Please design one hand screw that serves two places on a tripod, so 60,000 a year. Both threads are M5. Distances are from the column's axis to the screw's tip or the neighbour's face.

Place one, the laser mount: the thread runs from 8 to 17.5 mm and the tip bears at 6.5 mm. A lid of 25.8 mm radius lies 17 mm below the screw's axis when the column is down, and a plate of 24.5 mm radius lies 22 mm above it. The handle should stay outside both, so that fingers can get round it.

Place two, the column brake: the thread runs from 17.8 to 22.5 mm, the tip bears at 14.5 mm, and the housing's outer face is at 28 mm.

Users tighten it with thumb and finger to about 0.5 N·m, sometimes in gloves, in the wet.

The mount sets the length. The tip sits at 6.5 mm and the handle must start beyond 25.8 mm, so at least 19.3 mm of screw has to stand free. A standard M5×30 hexagon bolt with its head moulded into the handle leaves 22.8 mm. The handle then starts at 29.3 mm on the mount and 9.3 mm clear of the brake's housing.

Two wings measure 28.6 mm from tip to tip. Thumb and finger press them about 10 mm from the axis, as the tips are rounded, so 0.5 N·m needs 0.5 N·m / 0.020 m = 25 N from each. The wings sweep less than 15 mm from the axis, inside the 17 mm to the lid's level.

The handle is glass-filled nylon. The bolt's 8 mm hexagon keys it against turning, with 2.3 mm of nylon over the head and a short collar round the shank below. A blind hole in the underside of each wing keeps the sections even. The crown is domed and its edge rounded for the fingers.

The model, in CadQuery:

```python
"""Knob. A wing knob moulded over the head of a hexagon bolt, in the bolt's coordinates."""

from math import cos, radians, tan
import cadquery as cq

Z = (0, 0, 1)
MINUS_Z = (0, 0, -1)
KNOB_BOLT = 30


def rod(d, start, way, length, angle):
    """A cone with draft, from a point along a direction."""
    tip = d / 2 - length * tan(radians(angle))
    return cq.Workplane(obj=cq.Solid.makeCone(d / 2, tip, length, cq.Vector(*start), cq.Vector(*way)))


def make_bolt():
    """ISO 4017 M5"""
    head = cq.Workplane("XY").polygon(6, 8 / cos(radians(30))).extrude(3.5)
    shank = cq.Workplane("XY").circle(2.5).extrude(-KNOB_BOLT)
    return head.union(shank)


wings = (
    cq.Sketch()
    .polygon([(0, 7.2), (-14.3, 3.2), (-14.3, -3.2), (0, -7.2), (14.3, -3.2), (14.3, 3.2), (0, 7.2)])
    .vertices()
    .fillet(3)
)
p = (
    cq.Workplane("XY", origin=(0, 0, -6))
    .placeSketch(wings)
    .extrude(12, taper=1.5)
    .intersect(cq.Workplane("XY", origin=(0, 0, -54)).sphere(59.8))
)
p = p.faces("%SPHERE").edges().fillet(1)
p = p.union(rod(10.5, (0, 0, -6), MINUS_Z, 1.2, 10))
for x in (9, -9):
    p = p.cut(rod(4.8, (x, 0, -6), Z, 8.5, 2))
p = p.cut(make_bolt())

result = p
```
